Background: each arm of a quadcopter is a 30 mm thin-walled tube, held between two decks by a pair of these, 41 mm apart. Measure x along the tube from the part's inner face.

Requirements:
- Tube axis 18.5 mm above the lower deck; upper deck at 37 mm.
- Lower deck: M3 × 8 screws through 2.5 mm, at x = 3.5 and 11, 17.5 mm either side of the axis. Upper deck: M3 at x = 11 only, same spacing.
- A separate cap, 7 mm long, presses on the tube's upper half from x = 0. Its two M3 × 16 screws stand at x = 3.5, 17.5 mm either side, with their heads seated 10 mm above the axis. They are tightened to 0.4 N m and no more, for the tube's sake.
- In the inner clamp of each pair only, a 2.4 mm countersunk rivet enters the tube from above at x = 11.
- Up to 600 N vertically from the tube.
- Wet outdoor use; 1,600 a year.

The tube must slide in for assembly, yet be gripped afterwards without crushing. So half of the length is a closed ring, bored 30.05 mm, and half is open above the axis for the cap. With 7 mm for each and a 0.5 mm gap between, the body is 14.5 mm long.

I mill it from 6061-T6 lying on its side, so one profile gives ring, legs and posts, then tap it from above and below and anodise it. The ring is 35 mm across, which leaves 1 mm to each deck; only the 6 mm wide legs and posts touch. Fillets of 2.5 mm join them to the ring.

Under the cap, one core hole on each side serves two screws. The cap's screw ends 6 mm below the axis and the foot screw 13 mm below, so they do not meet. An upward pull of 600 N comes through the cap, as the ring is bored with clearance, so the two foot screws below the cap may take it all: 300 N each, or 60 MPa in an M3's 5 mm², which they bear easily. The crown is countersunk so that the rivet lies flush.

The part in OpenSCAD (millimetres):

```openscad
// Clamp body: x from its inner face, y and z from the tube's axis, so the lower deck is at z = -18.5 and the upper at 18.5.

$fn = 96;
eps = 0.01;

M3 = 3;
M3_PITCH = 0.5;
DRILL_POINT = 140;
TAP_DEPTH = 7;  // blind threads
TAP_DRILL_DEPTH = 9;
LEAD_IN = 0.5;
STACK_H = 37;  // from the plate to where the top plate goes
CLAMP_BORE = 30.05;  // for 30 mm tube
CLAMP_RING_D = 35;
CLAMP_W = 41;
CLAMP_POST_W = 6;
CLAMP_FILLET = 2.5;
CLAMP_BAND = 7;
CLAMP_GAP = 0.5;
CLAMP_L = 2 * CLAMP_BAND + CLAMP_GAP;
CLAMP_HOLE_PITCH = 35;
CLAMP_ROWS = [CLAMP_BAND / 2, CLAMP_L - CLAMP_BAND / 2];
FLUSH_HOLE_D = 2.5;
FLUSH_HEAD_D = 5;
FLUSH_ANGLE = 120;

function both_sides(x, y) = [for (side = [1, -1]) [x, side * y]];

CAP_HOLES = both_sides(CLAMP_ROWS[0], CLAMP_HOLE_PITCH / 2);
POST_HOLES = both_sides(CLAMP_ROWS[1], CLAMP_HOLE_PITCH / 2);
CLAMP_HOLES = concat(CAP_HOLES, POST_HOLES);

// A blind thread and its core hole, down from z = 0.
module tapped_hole(d, pitch, thread = TAP_DEPTH, depth = TAP_DRILL_DEPTH) {
    core = (d - pitch) / 2;
    rotate_extrude()
        polygon([
            [0, eps],
            [0, -depth - core / tan(DRILL_POINT / 2)],
            [core, -depth],
            [core, -thread],
            [d / 2, -thread],
            [d / 2, eps]
        ]);
}

// A countersunk through hole, down from z = 0.
module countersunk_hole(d, head_d, depth, angle) {
    sink = head_d / 2 / tan(angle / 2);
    translate([0, 0, -depth])
        cylinder(h = depth + eps, d = d);
    translate([0, 0, -sink])
        cylinder(h = sink, r1 = 0, r2 = head_d / 2);
}

// Seen along the tube: a ring between two posts.
module clamp_outline() {
    offset(r = -CLAMP_FILLET) offset(delta = CLAMP_FILLET) {
        circle(d = CLAMP_RING_D);
        for (side = [1, -1])
            translate([side * (CLAMP_W - CLAMP_POST_W) / 2, 0])
                square([CLAMP_POST_W, STACK_H], center = true);
    }
}

module body() {
    difference() {
        rotate([90, 0, 90])
            difference() {
                linear_extrude(CLAMP_L)
                    difference() {
                        clamp_outline();
                        circle(d = CLAMP_BORE);
                    }
                translate([0, 0, CLAMP_L - LEAD_IN])
                    cylinder(h = LEAD_IN + eps, r1 = CLAMP_BORE / 2, r2 = CLAMP_BORE / 2 + LEAD_IN + eps);
            }

        // room for the cap
        translate([-eps, -CLAMP_W / 2 - eps, 0])
            cube([CLAMP_BAND + CLAMP_GAP + eps, CLAMP_W + 2 * eps, STACK_H]);

        // one core hole serves pinch screw and foot screw
        for (p = CAP_HOLES)
            translate([p[0], p[1], -STACK_H / 2 - eps])
                cylinder(h = STACK_H / 2 + 2 * eps, d = M3 - M3_PITCH);

        for (p = CAP_HOLES)
            translate([p[0], p[1], 0])
                tapped_hole(M3, M3_PITCH);
        for (p = POST_HOLES)
            translate([p[0], p[1], STACK_H / 2])
                tapped_hole(M3, M3_PITCH);
        for (p = CLAMP_HOLES)
            translate([p[0], p[1], -STACK_H / 2])
                mirror([0, 0, 1])
                    tapped_hole(M3, M3_PITCH);

        // crown hole
        translate([CLAMP_ROWS[1], 0, CLAMP_RING_D / 2])
            countersunk_hole(FLUSH_HOLE_D, FLUSH_HEAD_D, CLAMP_RING_D / 2, FLUSH_ANGLE);
    }
}

body();
```
